This upright wall carries a front wheel's gearbox, a rear kingpin sleeve and the cross members of a robotic wheelchair for dry floors and paved yards; two a year, one shape for both sides. Rearward from the front axle and up from the floor, it takes a 52 mm gearbox spigot at (0, 260); M8 screws at (−38, 296), (−38, 224), (62, 306), (46, 200), (−115, 175), (−60, 175), (485, 195); M6 at (−15, 476), (−95, 385); M8 × 1 sensors at (85, 407), (117, 383); M4 at (385, 475), (565, 475), (455, 362), (455, 420), (596, 420), (365, 355), (214, 465), (420, 474), (480, 395), (570, 395); a 22 mm grommet at (585, 362); and the sleeve's front at 690. Cross members lie between heights 172 and 488, a 40 mm frame rail crosses right under the wall's edge at 485 with its top at 175, steering sweeps below 321 behind 615, and the wheel lifts with 480 N, 77 mm outboard, and in a skid pushes outward with 380 N at the floor, braced at heights 177 and 473.

A skid bends the wall most: the upper brace holds (480 × 0.077 + 380 × 0.177) / 0.296 = 352 N, which is 75 N m level with the axle. Over some 148 mm beside the spigot hole, 4 mm of S235 sees about 190 MPa, without counting the bolted-on gearbox. The steel also welds readily to the cross members.

The outline is laser-cut. Four millimetres give M4 more than five turns and M8 × 1 four, so sensors and clips screw straight into the plate, tapped in a jig. Both plates get all the threads, though one side leaves some unused; every hole goes right through, so the same piece fits the other side as it is.

From 130 to 435 mm behind the axle the lower edge runs at 166 mm, 6 mm below the lowest cross members, so that they can be welded all round. Behind 615 mm it steps up to 335 mm, 14 mm above the steering. The tail ends at the sleeve's front for its weld. A 150 × 64 mm window lies beside the motor.

CAD program (build123d, mm):

```python
"""Side plate, lying flat: x runs rearward from the front axle, y up from the floor, z through its thickness."""

import math
from build123d import *

SIDES = (-1, 1)
PITCH = {3: 0.5, 4: 0.7, 5: 0.8, 6: 1, 8: 1.25, 10: 1.5, 12: 1.75}  # ISO coarse threads
CLEAR = {3: 3.4, 4: 4.5, 5: 5.5, 6: 6.6, 8: 9, 10: 11, 12: 12.5}
WHEEL_R = 260
WHEELBASE = 750
DISC_RING = 170
ODOMETER_ANGLES = (60, 46.5)
ODOMETER_D = 8
PLATE_T = 4
PLATE_TOP = 490
PLATE_WINDOW = (205, 232, 150, 64)  # beside the motor's screws: x, y, length, height
BEARER = (30, 8)
TRAY_Z = 180
HANGER_X = -95
HANGER_Z = 476
HANGER_BOLTS = ((-15, HANGER_Z), (HANGER_X, 385))
SPIGOT_D = 52
MOUNT_SCREWS = ((-38, 36), (-38, -36), (62, 46), (46, -60))
TRAIL = 45
SLEEVE_D = 30
KINGPIN_X = WHEELBASE - TRAIL
STRIP_TABS, STRIP_SCREW_Z = (385, 565), 475
STEER_BOX_SCREWS = ((455, 362), (455, 420), (596, 420))
STEER_DRIVER, STEER_DRIVER_AT = (80, 55, 18), (525, 395)
STEER_PORT, STEER_GROMMET = (585, 362), (22, 18)
COUPLING_AT = (365, 373)
COUPLING_LUG = 18
LOOM_CLIPS = ((214, 465), (420, 474))
RAIL = 40
RAIL_Z = 265
FRONT_Z = RAIL_Z - RAIL
POST_X, UNDER_Z, PACKER = 485, 155, 10
OUTRIGGER_Z = FRONT_Z - RAIL - PACKER
OUTRIGGER_BOLTS = (-115, -60)
DOWN = (0, 0, -1)


def polar(r, degrees):
    return r * math.cos(math.radians(degrees)), r * math.sin(math.radians(degrees))


def outline(corners):
    """A sketch through corners (x, y) or (x, y, radius)."""
    with BuildSketch() as sketch:
        Polygon(*[c[:2] for c in corners], align=None)
        for c in corners:
            if len(c) == 3:
                fillet(sketch.vertices().sort_by_distance((*c[:2], 0))[0], c[2])
    return sketch.sketch


def steps(*lands):
    """Corners (radius, z) of a run of diameters, each given as (d, from, to) or (d, from, to, first chamfer, last chamfer); a bore's chamfers are negative."""
    points = []
    for d, z0, z1, *chamfers in lands:
        c0, c1 = chamfers or (0, 0)
        points += [(d / 2 - c0, z0), (d / 2, z0 + abs(c0))] if c0 else [(d / 2, z0)]
        points += [(d / 2, z1 - abs(c1)), (d / 2 - c1, z1)] if c1 else [(d / 2, z1)]
    return points


def drilled(at, along, d, depth, **more):
    return dict(at=tuple(at), along=tuple(along), d=d, depth=depth, **more)


def tapped(at, along, m, depth, pitch=None):
    """A thread of that depth, in a core hole that runs three pitches further."""
    p = pitch or PITCH[m]
    return drilled(at, along, round(m - p + 0.001, 1), depth + 3 * p, tap=m, tap_depth=depth, **({"pitch": p} if pitch else {}))


def bores(holes):
    """What drills, reamers and taps take away."""
    tools = []
    for h in holes:
        r, start = h.get("ream", h["d"]) / 2, -h.get("clear", 0)
        lands = [(h["tap"], start, h["tap_depth"]), (h["d"], h["tap_depth"], h["depth"])] if "tap" in h else [(2 * r, start, h["depth"])]
        wall = steps(*lands)
        if "countersink" in h:
            wall = [(h["countersink"] / 2 - start, start), (r, h["countersink"] / 2 - r), wall[-1]]
        with BuildPart() as tool:
            revolve(Plane.XZ * outline([(0, start), *wall, (0, h["depth"] + 0.3 * h["d"] * ("angle" not in h))]), Axis.Z)
        tools.append(tool.part.moved(Plane(h["at"], z_dir=h["along"]).location))
    return tools


PLATE_HOLES = [
    *[tapped((x, WHEEL_R + z, PLATE_T), DOWN, ODOMETER_D, PLATE_T + 2, pitch=1) for x, z in (polar(DISC_RING, a) for a in ODOMETER_ANGLES)],
    *[tapped((x, STRIP_SCREW_Z, PLATE_T), DOWN, 4, PLATE_T + 2) for x in STRIP_TABS],
    *[tapped((*p, PLATE_T), DOWN, 4, PLATE_T + 2) for p in (*STEER_BOX_SCREWS, (COUPLING_AT[0], COUPLING_AT[1] - COUPLING_LUG), *LOOM_CLIPS)],
    *[tapped((STEER_DRIVER_AT[0] + i * (STEER_DRIVER[0] / 2 + 5), STEER_DRIVER_AT[1], PLATE_T), DOWN, 4, PLATE_T + 2) for i in SIDES],
]
holes = PLATE_HOLES

tail, rest, sill, nose = KINGPIN_X - SLEEVE_D / 2, UNDER_Z + RAIL / 2, TRAY_Z - BEARER[1] - 6, OUTRIGGER_Z - 25
with BuildPart() as part:
    with BuildSketch():
        add(outline([(-130, nose, 8), (90, nose, 30), (130, sill, 30), (435, sill, 10), (450, rest, 10), (525, rest, 20), (545, 300, 20), (615, 300, 10), (615, 335, 10), (tail, 335),
                     (tail, 425), (640, 425, 20), (595, PLATE_TOP, 15), (-108, PLATE_TOP, 58), (-108, 215, 20), (-130, 200, 8)]))
        with Locations((0, WHEEL_R)):
            Circle(SPIGOT_D / 2 + 0.2, mode=Mode.SUBTRACT)
            with Locations(*MOUNT_SCREWS):
                Circle(CLEAR[8] / 2, mode=Mode.SUBTRACT)
        with Locations(*[(x, OUTRIGGER_Z) for x in OUTRIGGER_BOLTS], (POST_X, UNDER_Z + RAIL)):
            Circle(CLEAR[8] / 2, mode=Mode.SUBTRACT)
        with Locations(*HANGER_BOLTS):
            Circle(CLEAR[6] / 2, mode=Mode.SUBTRACT)
        with Locations(STEER_PORT):
            Circle(STEER_GROMMET[0] / 2, mode=Mode.SUBTRACT)
        with Locations(PLATE_WINDOW[:2]):
            RectangleRounded(*PLATE_WINDOW[2:], 25, mode=Mode.SUBTRACT)
    extrude(amount=PLATE_T)
    if holes:
        add(bores(holes), mode=Mode.SUBTRACT)

result = part.part
```
